A desk robot's body has an opening over its crown, between a front and a rear shell. This panel closes it. Datum: the centre of the line where the shells meet, on the outer surface.
- Opening: 61.4 mm wide at the datum, narrowing toward both ends by 0.6° a side and by 3° over the last 6 mm, corners R5, from 58.3 mm ahead to 23.7 mm behind; both ends lie 17.2 mm lower. Shell walls are 2.2 mm.
- Surface to continue: falls 1° each way, then turns down from 31.5 mm ahead (R20 for 21°, R48 for 28°, then R28) and from 1.2 mm behind (R22 for 49°, then R44).
- Below: two round pillars run front to back at ±20 mm, axes 21.8 mm down, 9.4 mm across at their front ends, 47.2 mm ahead, and widening by 0.6° a side toward the rear. A 2 mm upright plate stands 1 to 3 mm behind the datum, its top edge 15 mm down.
- The panel is set in place first; the shells then slide over it from front and rear. No fastener may show.
- A hand presses down with 50 N.
- 10,000 a year.

Since the shells arrive last, they can hold the panel down. Flanges 1.3 mm thick run along both sides, 0.1 mm below the shells' walls, and reach 1.2 mm under their edges. No screw is needed.

The flanges lie under the shells, so they stop the panel from lifting but can't carry the 50 N. Four saddles under the panel stand on the two pillars, about 12 N each if shared evenly. Two forks straddle the upright plate with 0.05 mm of play on each face, and keep the panel from sliding while the shells push past. Their mouths are bevelled to find the plate.

The panel is ABS, injection moulded, 2.2 mm thick to match the shells, with a 0.2 mm gap all round. Saddles and forks are only 1.1 mm thick at their tips and widen with draft toward the skin. Nine shallow flutes, 0.5 mm deep, decorate the front.

CAD program (CadQuery, mm):

```python
"""Top panel. Up is +Z and ahead is -Y; the brief's datum lies at (0, 18, 156)."""

from math import cos, radians, sin, tan
import cadquery as cq

FRONT, REAR = -1, 1
SIDES = (1, -1)
HALF_D = 46
BOTTOM = 15.5
TOP = 156
WALL, SKIN_DRAFT, DRAFT, GAP = 2.2, 1, 0.6, 0.2
SHOULDER = {FRONT: [(28, 40), (48, 28), (20, 21)], REAR: [(44, 40), (22, 49)]}  # radius and turn of each arc
SPLIT = 18  # the band parts where the crown meets the rear shoulder
FLANGE_LAP = 1.5
LID_W, LID_CORNER = 61.4, 5
LID_END = {FRONT: (40.3, 138.8, 38), REAR: (41.7, 138.8, 26)}  # y, z and slope of each end
LID_FLANGE, LID_FLANGE_Y = (2.3, 3.6), (-31, 33)
FLUTES, FLUTE_PITCH, FLUTE_W, FLUTE_DEEP = (25.5, 14.6, 9.6, 5.4, 2.6), 2.65, 1, 0.5
LID_FLUTE_Y = -28
LID_FLUTE_SCALE = 0.82
PLATE_Y = (19, 21)
PLATE_Z = (21, 141)
PILLARS = [(s * 20, 134.2) for s in SIDES]
PILLAR_Y = -28
PILLAR_D = 9.4
SPIGOT = 1.2
SADDLE_Y, FORK_X = (-16, 12), 8
PLATE_MID = sum(PLATE_Y) / 2


def slope(angle):
    return tan(radians(angle))


def flare(at, width, depth, length):
    """A rib that stands on its narrow end, and widens upward by the draft."""
    x, y, z = at
    spread = 2 * length * slope(DRAFT)
    top = cq.Plane(origin=(x, y, z + length), xDir=(1, 0, 0), normal=(0, 0, -1))
    return cq.Workplane(top).rect(width + spread, depth + spread).extrude(length, taper=DRAFT)


def half_band(end, inset):
    """The front or rear part of the body, so far inside the skin; its floor is left square, far below the panel."""
    reach, rise, turned = 0, 0, 0
    for r, turn in SHOULDER[end]:
        reach += r * (cos(radians(turned)) - cos(radians(turned + turn)))
        rise += r * (sin(radians(turned + turn)) - sin(radians(turned)))
        turned += turn
    shoulder_z = TOP - abs(end * (HALF_D - reach) - SPLIT) * slope(SKIN_DRAFT) - rise

    y, z, turned = end * (HALF_D - inset), shoulder_z, 0
    profile = cq.Workplane("YZ").moveTo(SPLIT, BOTTOM).lineTo(y, BOTTOM).lineTo(y, z)
    for r, turn in SHOULDER[end]:
        r -= inset
        cy = y - end * r * cos(radians(turned))
        cz = z - r * sin(radians(turned))
        middle = radians(turned + turn / 2)
        turned += turn
        y = cy + end * r * cos(radians(turned))
        z = cz + r * sin(radians(turned))
        profile = profile.threePointArc((cy + end * r * cos(middle), cz + r * sin(middle)), (y, z))
    skin_t = inset / cos(radians(SKIN_DRAFT))
    return profile.lineTo(SPLIT, TOP - skin_t).close().extrude(60, both=True)


def band(inset):
    """The whole side view, so far inside the skin, drawn across."""
    return half_band(FRONT, inset).union(half_band(REAR, inset))


def lid_room(end, gap):
    """The top panel's outline, square to the shoulder at its end; it widens toward the split as draft."""
    y, z, lean = LID_END[end]
    plane = cq.Plane(
        origin=(0, end * y, z),
        xDir=(-end, 0, 0),
        normal=(0, end * cos(radians(lean)), sin(radians(lean))),
    )
    spread, length, widest = slope(3), 75, LID_W / 2 - gap
    half = widest - abs(end * y - SPLIT) * slope(DRAFT) - 0.3
    far = half + spread * length
    outline = (
        cq.Sketch()
        .polygon([(-half, gap), (half, gap), (far, length), (-far, length), (-half, gap)])
        .vertices("<Y")
        .fillet(LID_CORNER - gap)
    )
    tip = widest - length * slope(DRAFT)
    sides = (
        cq.Workplane("XY")
        .polyline([(-widest, SPLIT), (widest, SPLIT), (tip, SPLIT + end * length), (-tip, SPLIT + end * length)])
        .close()
        .extrude(TOP + 20)
    )
    return cq.Workplane(plane).workplane(offset=-70).placeSketch(outline).extrude(90).intersect(sides)


def make_flanges(room):
    inner = band(LID_FLANGE[1])
    strips = (
        cq.Workplane("XY", origin=(0, sum(LID_FLANGE_Y) / 2, 135))
        .rect(LID_W + 2 * FLANGE_LAP - 0.6, LID_FLANGE_Y[1] - LID_FLANGE_Y[0])
        .extrude(25)
        .cut(cq.Workplane("XY", origin=(0, sum(LID_FLANGE_Y) / 2, 135)).rect(LID_W - 5, 100).extrude(25))
    )
    root = band(WALL / 2).cut(inner).intersect(room)
    return band(LID_FLANGE[0]).cut(inner).union(root).intersect(strips)


def make_saddles():
    """They stand on the chassis's pillars."""
    saddles = cq.Workplane("XY")
    for x, z in PILLARS:
        for y in SADDLE_Y:
            saddles = saddles.union(flare((x, y, z + 2.6), 11, 1.1, 20))
        pillar = cq.Solid.makeCone(
            PILLAR_D / 2,
            PILLAR_D / 2 + 50 * slope(DRAFT),
            50,
            cq.Vector(x, PILLAR_Y - SPIGOT, z),
            cq.Vector(0, 1, 0),
        )
        saddles = saddles.cut(cq.Workplane(obj=pillar))

    # Two forks straddle the chassis's plate, and hold the panel while the shells slide over it
    for side in SIDES:
        saddles = saddles.union(flare((side * FORK_X, PLATE_MID, PLATE_Z[1] - 2.6), 1.1, 8, 17))
    jaw = (PLATE_Y[1] - PLATE_Y[0]) / 2 + 0.05
    half = [(jaw, PLATE_Z[1] + GAP), (jaw, PLATE_Z[1] - 1.8), (jaw + 0.8, PLATE_Z[1] - 2.6)]
    slot = (
        cq.Workplane("YZ")
        .polyline([(PLATE_MID + y, z) for y, z in half] + [(PLATE_MID - y, z) for y, z in half[::-1]])
        .close()
        .extrude(FORK_X + 2, both=True)
    )
    return saddles.cut(slot).intersect(band(WALL / 2))


def make_grooves():
    flutes = cq.Workplane("XY", origin=(0, LID_FLUTE_Y, 135))
    for k in range(1 - len(FLUTES), len(FLUTES)):
        flutes = flutes.pushPoints([(k * FLUTE_PITCH, 0)]).slot2D(FLUTES[abs(k)] * LID_FLUTE_SCALE, FLUTE_W, 90)
    return flutes.extrude(25).cut(band(FLUTE_DEEP))


def make_top_panel():
    room = lid_room(FRONT, GAP).union(lid_room(REAR, GAP))
    return (
        band(0)
        .cut(band(WALL))
        .intersect(room)
        .union(make_flanges(room))
        .union(make_saddles())
        .cut(make_grooves())
    )


result = make_top_panel()
```
